We need a lid that is also a shelf. It covers a hatch of 102 x 123 mm in a drone's body and carries the electronics on its upper face: a flight controller of 48 x 72 mm in the middle, with a 34 x 54 mm power module 62 mm to the left and a 32 x 54 mm radio receiver 62 mm to the right. All three are centred 14.5 mm ahead of the hatch's centre, which is the datum, and weigh 152 g together.

A foam seal 5 mm wide runs round the hatch and is squeezed to 2 mm. The body offers M3 threads at (±58, 66.5), (±66, -41.5) and (0, ±71). Three cables of 3 to 4 mm come up at (0, -47.5) through a 12 mm grommet made for 2.5 mm sheet. Live terminals lie below. The hood leaves 170 x 160 mm. Damp air, vibration, 400 a year.

Live terminals under the lid call for an insulator, and the electronics need a flat, stiff seat. Phenolic laminate gives both, and routing cuts the outline and holes in one setting without a mould. The thickness is 2.5 mm, as the grommet needs.

The electronics set the width. The power module's outer edge is 62 + 17 = 79 mm from the middle, so the shelf is 162 mm wide and supports it with 2 mm to spare. The length is 151 mm, which leaves 4.5 mm from the end screws' centres to the edge.

All six 3.4 mm holes lie outside the foam, so no screw pierces the seal, and they are spread round it to press it evenly. The cables share one 12 mm hole behind the controller, so there is only one passage to seal. The corners are rounded to 6 mm.

The part in CadQuery (millimetres):

```python
"""Controller shelf."""

import cadquery as cq

CLEAR = {3: 3.4, 4: 4.5, 5: 5.5, 6: 6.6}
PLATE_T = 2.5
SHELF_SPACERS = [(58, 216), (66, 108)]
HATCH_Y = 149.5
SHELF = (162, 151)
SHELF_END_SCREW = 71
SHELF_GROMMET = (0, 102)
LEAD_HOLE_D = 12
SIDES = (-1, 1)


def paired(points):
    """Each point on the left, then on the right."""
    return [(side * x, y) for x, y in points for side in SIDES]


SHELF_END_HOLES = [(0, HATCH_Y + end * SHELF_END_SCREW) for end in SIDES]
SHELF_HOLES = paired(SHELF_SPACERS) + SHELF_END_HOLES

shelf = (
    cq.Workplane("XY")
    .rect(*SHELF)
    .extrude(PLATE_T)
    .edges("|Z")
    .fillet(6)
    .faces(">Z")
    .workplane(origin=(0, 0, PLATE_T))
    .pushPoints([(x, y - HATCH_Y) for x, y in SHELF_HOLES])
    .hole(CLEAR[3])
    .faces(">Z")
    .workplane(origin=(0, 0, PLATE_T))
    .pushPoints([(SHELF_GROMMET[0], SHELF_GROMMET[1] - HATCH_Y)])
    .hole(LEAD_HOLE_D)
)

result = shelf
```
